Requirements for the axle of a powered hip or knee joint; 120 a year, four per machine.

- The moving link is aluminium, 50 mm wide, with a reamed 22 mm bore. The axle is fast in it and centred.
- On each side stands a plate with a sealed ball bearing, 17 x 40 x 12. The bearings' inner faces are 66 mm apart.
- Plates and bearings are brought on from the sides after the axle is in the link, so no bearing may need force across its balls.
- One end carries a small magnet holder with a 12.1 mm bore, 3 mm deep. It must run true, and nothing else may stand more than 3 mm beyond that bearing.
- The link is driven by its own lever, so the axle passes no torque. It takes 4,000 N across, reversing at every stride, about 0.7 million strides a year.

All diameters share one axis and the magnet has to run true, so this is a turned part. The middle is 22.06 mm, a press fit in the link's 22 mm bore, with chamfers to start it. It is 66 mm long, so its two shoulders set the bearings' distance.

The journals are 16.975 mm by 12 mm. That is a sliding fit for the bearings, which are then fixed with retaining compound. The plates go on by hand and no press force crosses the balls. A 12 mm spigot, 2.4 mm long, centres the magnet holder.

Each bearing takes 2,000 N, its centre 6 mm from the shoulder: 12 N m over 482 mm³ is 25 MPa. At the link's face it is 28 N m over 1,050 mm³, or 27 MPa. The shoulders are square inside so that the bearings seat fully, and the load reverses there. I use 42CrMo4 for its fatigue strength.

The model, in CadQuery:

```python
"""Joint shaft."""

import cadquery as cq

BEARINGS = {"6201": (12, 32, 10), "7201": (12, 32, 10), "6203": (17, 40, 12), "6204": (20, 47, 14), "7905": (25, 42, 9)}
LEAD_IN = 0.5
CHEEK_IN = 33
SHAFT_D = 22

bore, width, pressed = BEARINGS["6203"][0] - 0.025, BEARINGS["6203"][2], SHAFT_D + 0.06  # the inner rings slide on, in retaining compound

journals = cq.Workplane("XY").circle(bore / 2).extrude(CHEEK_IN + width, both=True).faces("<Z or >Z").edges().chamfer(LEAD_IN)
stub = cq.Workplane("XY", origin=(0, 0, CHEEK_IN + width)).circle(12 / 2).extrude(2.4).faces(">Z").edges().chamfer(0.3)

shaft = (
    cq.Workplane("XY")
    .circle(pressed / 2)
    .extrude(CHEEK_IN, both=True)
    .faces("<Z or >Z")
    .edges()
    .chamfer(LEAD_IN)
    .union(journals)
    .union(stub)
)

result = shaft
```
